- An oil tank above a press brake needs its left and right ends closed, 40 pieces a year.
- Each end covers the edge of a U-shaped shell of 4 mm steel, 600 wide and 500 high outside. The lid lies on its top edge.
- Datum: middle of the lower edge. A port pad with a bore of 63, 116 wide and 92 high, is welded on outside, 60 toward the machine's front and 85 up. Its four M12 screw holes, 88.9 x 50.8 apart, are tapped right through to the sheet.
- Through that port up to 236 l/min leave while the ram falls.
- Load: mineral oil, 430 deep. The port also carries a shut-off valve and one end of a pipe.
- The joints to shell, lid and port must be oil-tight.

This is a flat wall with one opening, so it is laser-cut from S235 sheet and needs no bend. Its outline of 600 x 500 has the shell's width and height, so along walls and floor the edges lie flush.

I use 4 mm, like the shell, so both sides of the corner seam take the same heat. It is also strong enough: 430 mm of oil give 3.7 kPa at the floor. A strip 500 high under that pressure, without help from the side edges, would see 0.0037 × 500² / 8 / (4² / 6) = 43 N/mm².

The opening is 67 for a port bore of 63. With 2 mm to spare all round, the sheet's edge doesn't stand in the flow if the pad is welded on slightly off centre.

The pad's screw holes begin 45 from the middle of the bore, so the sheet covers their inner ends. That alone doesn't seal them: with a seam only round the pad's outside, oil would creep between pad and sheet into the holes and out along the screws. So the pad is also TIG-welded from inside, round the opening, before the lid goes on. The 2 mm ledge takes that seam.

The hole goes straight through and the plate has no front or back, so one cut part serves both ends.

CAD program (build123d, mm):

```python
"""Tank end."""

from functools import cache
from build123d import *

UP = (0, 0, 1)
RIGHT = (1, 0, 0)
CUT = Mode.SUBTRACT


def span(size, middle=0):
    """The two ends of a size about its middle."""
    return middle - size / 2, middle + size / 2


FRAME_TOP = 2745
TIE_TOP = 2690
PREFILL_BORE = 63
SUCTION_Z = 50
DECK_T = 20
DECK_TOP = TIE_TOP + DECK_T
TANK_YS = (560, 1160)
TANK_H = 500
TANK_T = 4
TANK_Y, TANK_W = sum(TANK_YS) / 2, TANK_YS[1] - TANK_YS[0]
PREFILL_PIPE_Y = 800


def at(point, way=UP):
    """A place whose z axis points along way."""
    return Location(Plane(origin=point, z_dir=way))


def block(xs, ys, zs, mode=Mode.ADD):
    """A box between two x, two y and two z."""
    with Locations((min(xs), min(ys), min(zs))):
        Box(*(abs(b - a) for a, b in (xs, ys, zs)), align=Align.MIN, mode=mode)


def boss(points, way, diameter, length, mode=Mode.ADD):
    """Cylinders that start at the points and run along way."""
    with Locations(*[at(point, way) for point in points]):
        Cylinder(diameter / 2, length, align=(Align.CENTER, Align.CENTER, Align.MIN), mode=mode)


def drill(points, way, diameter, depth):
    """Holes; tapped ones are drawn at their major diameter."""
    boss(points, way, diameter, depth, CUT)


@cache
def make_tank_end():
    with BuildPart() as end:
        block(span(TANK_T), span(TANK_W), (0, TANK_H))
        drill([(-TANK_T / 2, PREFILL_PIPE_Y - TANK_Y, FRAME_TOP + SUCTION_Z - DECK_TOP)], RIGHT, PREFILL_BORE + 4, TANK_T)
    return end.part


result = make_tank_end()
```
